An indoor robot looks ahead through a window with a depth camera of 45 g. This part holds the camera on the robot's base plate. Datum: the plate's top, under the middle of the camera's back face.
- Camera: 62 wide, 24 high, 20 deep, facing forward. Its centre must sit 20 above the plate. Two M3 threads in its back, 20 either side of centre, at mid-height. A USB plug, 14 wide, enters its left end at mid-height, 10 ahead of its back, and stands out 8.
- Plate: two M3 threads, 39 either side of centre and 12 ahead of the datum.
- The window's inner face is 21 ahead of the datum.
- A lidar's support begins 5 behind the datum.
- The view must not shift when the robot jolts over floor joints.
- 300 a year, indoors.

One bend does the job: an L of 2 mm DC01, laser cut and folded, with the camera screwed to the front of the upright and standing over the foot. The foot runs forward under the camera because only 5 mm is free behind. It ends 20 mm ahead of the camera's back, 1 mm short of the window.

The width is 92 mm, so the foot's screws lie outside the 62 mm camera and a key reaches them from above while the USB plug is out. Once in, the plug reaches 39 mm from the centre and covers the left screw, so tighten that screw first, and unplug the camera before loosening it. The upright is 32 mm tall, level with the camera's top, and backs its whole height.

All four holes are 3.4 mm, a normal clearance for M3, so the camera can be squared to the window before the screws are tightened. Powder coat keeps rust off.

The model, in FreeCAD:

```python
"""Camera bracket."""

import math

import FreeCAD as App
import Part
from FreeCAD import Vector

SIDES = (1, -1)  # left, right
SHEET = 2
PLATE = 3
CLEAR = {2.5: 2.9, 3: 3.4, 4: 4.5, 5: 5.5, 6: 6.6}  # ISO 273 clearance holes


def both(*points):
    """The points, each with its mirror image across the robot's middle."""
    return [(side * x, *rest) for x, *rest in points for side in SIDES]


WINDOW_Z = 127
BASE_Z = 104
FLOOR_Z = BASE_Z + PLATE
CAMERA_SCREWS = both((20, 0))
CAMERA_BRACKET, CAMERA_FEET = (92, 20, 32), both((39, -12))
AFT = Vector(0, 1, 0)

width, foot, height = CAMERA_BRACKET

# Section of the folded sheet, with the inside radius SHEET
inner, outer = SHEET, 2 * SHEET
centre = Vector(-width / 2, -inner, outer)
diagonal = Vector(0, math.sqrt(0.5), -math.sqrt(0.5))


def at(y, z):
    """A point of the section, on the bracket's end."""
    return Vector(-width / 2, y, z)


section = Part.Wire([
    Part.LineSegment(at(-foot, 0), at(-inner, 0)).toShape(),
    Part.Arc(at(-inner, 0), centre + diagonal * outer, at(SHEET, outer)).toShape(),
    Part.LineSegment(at(SHEET, outer), at(SHEET, height)).toShape(),
    Part.LineSegment(at(SHEET, height), at(0, height)).toShape(),
    Part.LineSegment(at(0, height), at(0, outer)).toShape(),
    Part.Arc(at(0, outer), centre + diagonal * inner, at(-inner, SHEET)).toShape(),
    Part.LineSegment(at(-inner, SHEET), at(-foot, SHEET)).toShape(),
    Part.LineSegment(at(-foot, SHEET), at(-foot, 0)).toShape(),
])
bracket = Part.Face(section).extrude(Vector(width, 0, 0))

for x, y in CAMERA_FEET:
    bracket = bracket.cut(Part.makeCylinder(CLEAR[3] / 2, SHEET + 2, Vector(x, y, -1)))
for x, z in CAMERA_SCREWS:
    bracket = bracket.cut(Part.makeCylinder(CLEAR[3] / 2, SHEET + 2, Vector(x, -1, WINDOW_Z - FLOOR_Z + z), AFT))

result = bracket
Part.show(result)
```
